Six 20 mm shafts in a 12 kV switchgear pass from dry nitrogen, at up to 0.7 bar over the air, through 36 mm holes in 12 mm stainless plates, and each needs a gas-tight guide: 1,200 a year. Three of them turn at 240 rpm to drive a disconnector and push or pull with up to 2,200 N if one jams; they run on the gas side in a bush 24 mm across and 9 mm long with a 32 mm flange, and on the air side in a ball bearing 42 x 12 mm with a 27 mm inner ring, whose outer face lies 30 mm from the plate, 2 mm behind a gear's teeth. The other three slide 10 mm to work a breaker, in a single plain bush of the bearing's size and place.

One housing serves both kinds of shaft, which brings the number to 1,200; in the breaker its gas-side seat stays empty. It is turned from stainless 304, so that it can be welded gas-tight into the stainless plate.

A 35.9 mm spigot fills the plate's 12 mm, and a 56 mm body stands 30 mm out. Two O-rings 20 x 2.5 seal the shaft. Their grooves are 24.1 mm across, which leaves 2.05 mm for the cord and squeezes it by 18%. The 20.5 mm bore keeps metal off the shaft.

Bearing seat, shaft bore and grooves are cut in one chucking, so the shaft runs true to its seals. The bearing's outer ring rests on a floor between 34 and 42 mm, which takes a jammed shaft's pull with 2,200 N / 477 mm² = 4.6 MPa. Inside that, a recess 1 mm deep clears the turning inner ring.

CAD program (build123d, mm):

```python
"""Seal housing."""

from functools import cache
from build123d import *

CUT = Mode.SUBTRACT
LOOSE_FIT = 0.1
FLANGE = 12
MODULE_BORE = 36
SEAL_HOUSING_L, SEAL_Z, SEAL_BORE, BEARING_SEAT, BEARING_W = 30, (2, 10), 20.5, 41.99, 12
THRUST_SEAT, THRUST_SEAT_L = 24, 10


def prism(sketch, z0, z1, plane=Plane.XY, mode=Mode.ADD):
    """A sketch extruded from z0 to z1 along the plane's normal."""
    extrude(plane.offset(z0) * sketch, amount=z1 - z0, dir=plane.z_dir, mode=mode)


def circles(d, points=((0, 0),)):
    with BuildSketch() as sketch:
        with Locations(*points):
            Circle(d / 2)
    return sketch.sketch


def outline(*corners):
    """A polygon of (u, v), or (u, v, radius) where the corner is round."""
    with BuildSketch() as sketch:
        with BuildLine():
            Polyline(*[c[:2] for c in corners], close=True)
        make_face()
        for u, v, radius in (c for c in corners if any(c[2:])):
            fillet(sketch.vertices().sort_by_distance((u, v, 0))[0], radius)
    return sketch.sketch


def holes(d, z0, z1, points=((0, 0),), plane=Plane.XY):
    prism(circles(d, points), z0, z1, plane, CUT)


def turned(*corners, mode=Mode.ADD):
    """A profile of (diameter, z) or (diameter, z, corner radius), revolved about z."""
    revolve(Plane.XZ * outline(*[(c[0] / 2, *c[1:]) for c in corners]), Axis.Z, mode=mode)


def steps(z0, *lengths, edge=0.5):
    """A stepped shaft from z0: (diameter, the z where it ends) for each step, with chamfered ends."""
    corners, z = [], z0
    for d, end in lengths:
        corners, z = corners + [(d, z), (d, end)], end
    first, last = lengths[0][0], lengths[-1][0]
    turned((0, z0), (first - 2 * edge, z0), (first, z0 + edge), *corners[1:-1], (last, z - edge), (last - 2 * edge, z), (0, z))


def chamfered_bore(d, z0, z1, edge=0.5):
    """A hole on the axis, chamfered at both ends."""
    turned((0, z0), (d + 2 * edge, z0), (d, z0 + edge), (d, z1 - edge), (d + 2 * edge, z1), (0, z1), mode=CUT)


def blind_bore(d, floor, mouth, edge=0.5):
    """A bore with a flat floor, and a chamfer at its mouth above."""
    turned((0, floor), (d, floor), (d, mouth - edge), (d + 2 * edge, mouth), (0, mouth), mode=CUT)


@cache
def make_seal_housing():
    """Welded into a module plate: two O-rings on the shaft, then a bearing 6004 or a bush."""
    floor = SEAL_HOUSING_L - BEARING_W
    with BuildPart() as housing:
        steps(-FLANGE, (MODULE_BORE - LOOSE_FIT, 0), (56, SEAL_HOUSING_L))
        turned((0, -FLANGE), (THRUST_SEAT + 1, -FLANGE), (THRUST_SEAT, 0.5 - FLANGE), (THRUST_SEAT, THRUST_SEAT_L - FLANGE), (0, THRUST_SEAT_L - FLANGE), mode=CUT)
        chamfered_bore(SEAL_BORE, THRUST_SEAT_L - FLANGE, floor - 1)
        holes(34, floor - 1, floor)  # clears the inner ring
        blind_bore(BEARING_SEAT, floor, SEAL_HOUSING_L)
        for z in SEAL_Z:
            holes(24.1, z - 1.7, z + 1.7)
    return housing.part


result = make_seal_housing()
```
